A folding drone arm hinges on this bracket, which takes 200 N of thrust along ±(0, −0.26, 0.97), 497 mm out along x, and a latch pull of 600 N. From the centre of the arm's parting face, with y toward the pivot and z along it, the frame's plate crosses the x axis at −53.6 mm with its normal along (0.819, 0.554, 0.148), and takes M5 screws at (y, z) = (−16, −19), (22, −12), (−19, 12.5), (40, 18) and 4 mm pins at (−20, −8), (32, 0); the arm's lug, 10 mm in radius and 33.5 high with its washers, turns 120° at x = 0, y = 34 on a pin whose bush and sliding head are both 12 mm across. The latch lever straddles a 5 mm pin at (−3, −31.5) with a slot 11 mm wide, whose 2.5 mm thick floor lies 9 mm behind the pin's axis and starts at x = −3 when shut, and opens 45°, and two 8 mm cables with 15.5 x 8.2 mm plugs pass along x; 240 a year, outdoors.

The thrust acts 451 mm out from the frame's plate, which makes 200 N × 0.451 m = 90 N m. The upper and lower screws are about 28 mm apart, so each of a pair pulls with about 1.6 kN. I mill the bracket from one block of 7075-T6 and give those screws threads 11.5 mm deep.

The pivot sits in a fork with a 34 mm gap and two 8 mm cheeks. Both are bored 12 mm, one for the bush and one for the pin's head, which slides to press the washers. A gusset runs from the fork out to the far screw at y = 40, with a pocket through it to save weight.

A 28 mm bore lets a plug pass beside the other cable, and its 3 mm rounded mouth spares the sheaths when the arm folds. A window in the side shows the cables. The latch lug is 10 mm thick, for the 11 mm slot, and is shaped to stop the lever at 45°.

The part in FreeCAD (millimetres):

```python
"""Right bracket."""

import math

import FreeCAD as App
import Part
from FreeCAD import Vector

ROTOR_X, ROTOR_Y, ARM_Z = 600, 518, 427
ARM_ANGLE = 35  # between the arm and a line straight across the drone, in plan
ARM_LENGTH = 497  # parting face of the hinge to the rotor axis
HINGE_ROLL = 15  # front arms fold downward and rear arms upward, so that they pass each other
LATCH_SWING = 45
PITCH = {2.5: 0.45, 3: 0.5, 4: 0.7, 5: 0.8, 6: 1, 8: 1.25}  # ISO 261 coarse
BEAM_W = 30
BEAM_X = 126
BEAM_OUT = BEAM_X + BEAM_W / 2
DOWEL_D, DOWEL_L, DOWEL_OUT, DOWEL_FIT = 4, 16, 3, 0.1  # ISO 8750 spring pins locate the frame's joints
CORNER_T = 8
BRACKET_W, BRACKET_H, BRACKET_BORE = 48, 50, 28
PIVOT_HEAD = 12
PIVOT_Y = 34
LUG_R = 10
LUG_LAND = 2.5
FORK_GAP = 34
FORK_FLOOR = 11
GUSSET_Y, GUSSET_RAMP, GUSSET_RAMP_FROM = 58, 14, 41
BRACKET_SCREWS = [(-16, -19), (22, -12), (-19, 12.5), (40, 18)]  # y, z on the mounting face
BRACKET_THREAD, BRACKET_DOWELS = 10, [(-20, -8), (32, 0)]
BRACKET_MOUTH = 3
FLUTE_X, FLUTE_L, FLUTE_W, FLUTE_Z, FLUTE_DEEP = -44, 52, 9, (-2, 13), 1.5  # in the gusset's flank, from the pivot
WINDOW_X, WINDOW_L, WINDOW_H = -22, 16, 18
LEVER_PIVOT = (-3, -31.5)
LEVER_BACK = 9
LEVER_WALL = 2.5
CATCH_H = 10
LEVER_PIN = 5
UP = Vector(0, 0, 1)
DOWN = Vector(0, 0, -1)


def sin(a):
    return math.sin(math.radians(a))


def cos(a):
    return math.cos(math.radians(a))


def pod_plane(side, end):
    """side: -1 left, 1 right; end: -1 front, 1 rear. Returns the origin and the x direction."""
    return Vector(side * ROTOR_X, end * ROTOR_Y, ARM_Z), Vector(side * cos(ARM_ANGLE), end * sin(ARM_ANGLE), 0)


def hinge_plane(side, end):
    """The origin and the x, y and z directions of a hinge."""
    pod, x_dir = pod_plane(side, end)
    to_pivot = Vector(side * sin(ARM_ANGLE), -end * cos(ARM_ANGLE), 0) * cos(HINGE_ROLL) + UP * (end * sin(HINGE_ROLL))
    return pod - x_dir * ARM_LENGTH, x_dir, to_pivot, x_dir.cross(to_pivot)


FRONT_RIGHT, X_DIR, Y_DIR, Z_DIR = hinge_plane(1, -1)
MOUNT_OUT = Vector(X_DIR.x, Y_DIR.x, Z_DIR.x)  # the mounting face's normal, in the bracket
MOUNT_ALONG = Vector(X_DIR.y, Y_DIR.y, 0).normalize()  # the beam's direction, in the bracket's plan


def on_mount(y, z):
    """The point of the right bracket's mounting face at y, z."""
    return Vector((BEAM_OUT + CORNER_T - FRONT_RIGHT.x - MOUNT_OUT.y * y - MOUNT_OUT.z * z) / MOUNT_OUT.x, y, z)


BRACKET_DOWEL_DEEP = DOWEL_L - DOWEL_OUT - CORNER_T + 0.5


def bore(at, along, d, depth):
    """The cutter for a flat-bottomed hole."""
    return Part.makeCylinder(d / 2, depth, at, along)


def tapped(at, along, m, depth):
    """A tapped hole; the tap drill goes three pitches further, and at y = 22 breaks into the gusset's pocket."""
    return [bore(at, along, m, depth), bore(at, along, m - PITCH[m], depth + 3 * PITCH[m])]


def lead_in(at, along, d, size=0.5):
    return Part.makeCone(d / 2 + size, d / 2 - 0.1, size + 0.1, at, along)


def slab(edges, height):
    """Extrudes a closed outline in the XY plane by half the height each way."""
    face = Part.Face(Part.Wire(edges))
    face.translate(DOWN * (height / 2))
    return face.extrude(UP * height)


def rounded(prism, along, radius):
    """Fillets the edges of a prism that run along its axis."""
    edges = [e for e in prism.Edges if abs(e.tangentAt(e.FirstParameter).dot(along)) > 0.999]
    return prism.makeFillet(radius, edges)


def half_space(at, normal):
    """A block that fills the side of a plane that its normal points to."""
    block = Part.makeBox(600, 600, 300, Vector(-300, -300, 0))
    block.Placement = App.Placement(at, App.Rotation(UP, normal))
    return block


def gusset_ramp():
    """The metal to remove under the plane that tapers the gusset."""
    return half_space(MOUNT_ALONG * GUSSET_RAMP_FROM + DOWN * (BRACKET_H / 2), MOUNT_ALONG * sin(GUSSET_RAMP) + DOWN * cos(GUSSET_RAMP))


GUSSET_TOE = on_mount(GUSSET_Y, BRACKET_H / 2 + 6).x
GUSSET_FLANK = App.Placement(
    Vector(0, PIVOT_Y + LUG_R, 0),
    App.Rotation(Vector(1, 0, 0), Vector(-GUSSET_TOE, PIVOT_Y + LUG_R - GUSSET_Y, 0)),
)  # its y points out of the metal


def lug_land(way):
    """The flat under a pivot lug, which lets the cutter finish the parting face, and its tangent to the lug."""
    turn = 2 * math.degrees(math.atan(LUG_LAND / LUG_R))
    return [
        Vector(0, PIVOT_Y - LUG_R, 0),
        Vector(way * LUG_LAND, PIVOT_Y - LUG_R, 0),
        Vector(way * LUG_R * sin(turn), PIVOT_Y - LUG_R * cos(turn), 0),
    ]


def lever_lug():
    """Carries the lever, and stops it when open."""
    half, (ax, ay), r = BRACKET_W / 2, LEVER_PIVOT, 5.5
    pivot = Vector(ax, ay, 0)
    reach = LEVER_BACK + LEVER_WALL
    stop = Vector(-sin(LATCH_SWING), -cos(LATCH_SWING), 0)
    heel = Vector(-12, -half, 0)
    start = pivot + stop * r
    end = Vector(0, ay + math.sqrt(r**2 - ax**2), 0)
    outline = Part.makePolygon([
        end,
        Vector(0, -half + 3, 0),
        Vector(-20, -half + 3, 0),
        Vector(-20, -half, 0),
        heel,
        pivot + stop * reach,
        start,
    ])
    boss = Part.Arc(start, pivot + Vector(cos(-45), sin(-45), 0) * r, end).toShape()
    lug = slab(outline.Edges + [boss], CATCH_H)
    corners = [e for e in lug.Edges if any(e.CenterOfMass.distanceToPoint(p) < 0.01 for p in (heel, start, end))]
    return lug.makeFillet(2.6, corners)


def bracket_blank():
    """The bracket before its mounting face is cut."""
    half, (ax, ay), land = BRACKET_W / 2, LEVER_PIVOT, lug_land(1)
    heel = on_mount(-half, BRACKET_H / 2 + 6)
    top = Vector(0, PIVOT_Y + LUG_R, 0)
    outline = Part.makePolygon(land[::-1] + [
        Vector(0, -half, 0),
        Vector(heel.x, -half, 0),
        Vector(GUSSET_TOE, GUSSET_Y, 0),
        top,
    ])
    nose = Part.Arc(top, Vector(LUG_R, PIVOT_Y, 0), land[-1]).toShape()
    bracket = slab(outline.Edges + [nose], BRACKET_H)

    hollow = Part.makePolygon([Vector(-16, 20, 0), Vector(-16, 42, 0), Vector(-70, 49, 0), Vector(-49, 20, 0), Vector(-16, 20, 0)])
    bracket = bracket.cut(rounded(slab(hollow.Edges, BRACKET_H + 2), UP, 5))
    bracket = bracket.fuse(lever_lug()).removeSplitter()

    fork = Part.makeBox(FORK_FLOOR + LUG_R + 1, 40, FORK_GAP, Vector(-FORK_FLOOR, PIVOT_Y + 6 - 20, -FORK_GAP / 2))
    bracket = bracket.cut(rounded(fork, Vector(1, 0, 0), 4.5))

    bracket = bracket.cut(bore(Vector(1, 0, 0), Vector(-1, 0, 0), BRACKET_BORE, 90)).removeSplitter()
    mouth = [
        e for e in bracket.Edges
        if isinstance(e.Curve, Part.Circle)
        and abs(e.Curve.Radius - BRACKET_BORE / 2) < 1e-4
        and abs(e.Curve.Center.x) < 1e-4
        and e.BoundBox.XLength < 0.01
    ]
    bracket = bracket.makeFillet(BRACKET_MOUTH, mouth)

    window = Part.makeBox(WINDOW_L, half, WINDOW_H, Vector(WINDOW_X - WINDOW_L / 2, -half - 1, -WINDOW_H / 2))
    bracket = bracket.cut(rounded(window, Vector(0, 1, 0), 3.5))

    bracket = bracket.cut(bore(Vector(0, PIVOT_Y, BRACKET_H / 2), DOWN, PIVOT_HEAD, BRACKET_H))
    bracket = bracket.cut(bore(Vector(ax, ay, CATCH_H / 2), DOWN, LEVER_PIN + 0.1, CATCH_H))
    for way in (1, -1):
        bracket = bracket.cut(lead_in(Vector(0, PIVOT_Y, way * BRACKET_H / 2), Vector(0, 0, -way), PIVOT_HEAD))
    return bracket.cut(gusset_ramp())


def flute(z):
    """The cutter for a round-ended flute in the gusset's flank."""
    r = FLUTE_W / 2
    left, right = FLUTE_X - FLUTE_L / 2, FLUTE_X + FLUTE_L / 2
    y = -FLUTE_DEEP
    a, b = Vector(left + r, y, z - r), Vector(right - r, y, z - r)
    c, d = Vector(right - r, y, z + r), Vector(left + r, y, z + r)
    outline = Part.Wire([
        Part.LineSegment(a, b).toShape(),
        Part.Arc(b, Vector(right, y, z), c).toShape(),
        Part.LineSegment(c, d).toShape(),
        Part.Arc(d, Vector(left, y, z), a).toShape(),
    ])
    slot = Part.Face(outline).extrude(Vector(0, 2 * FLUTE_DEEP, 0))
    slot.Placement = GUSSET_FLANK
    return slot


bracket = bracket_blank()
bracket = bracket.cut(half_space(on_mount(0, 0), MOUNT_OUT * -1))
for spot in BRACKET_SCREWS:
    for cutter in tapped(on_mount(*spot), MOUNT_OUT, 5, BRACKET_THREAD + 1.5):
        bracket = bracket.cut(cutter)
for spot in BRACKET_DOWELS:
    bracket = bracket.cut(bore(on_mount(*spot), MOUNT_OUT, DOWEL_D + DOWEL_FIT, BRACKET_DOWEL_DEEP))
for z in FLUTE_Z:
    bracket = bracket.cut(flute(z))

result = bracket.removeSplitter()
Part.show(result)
```
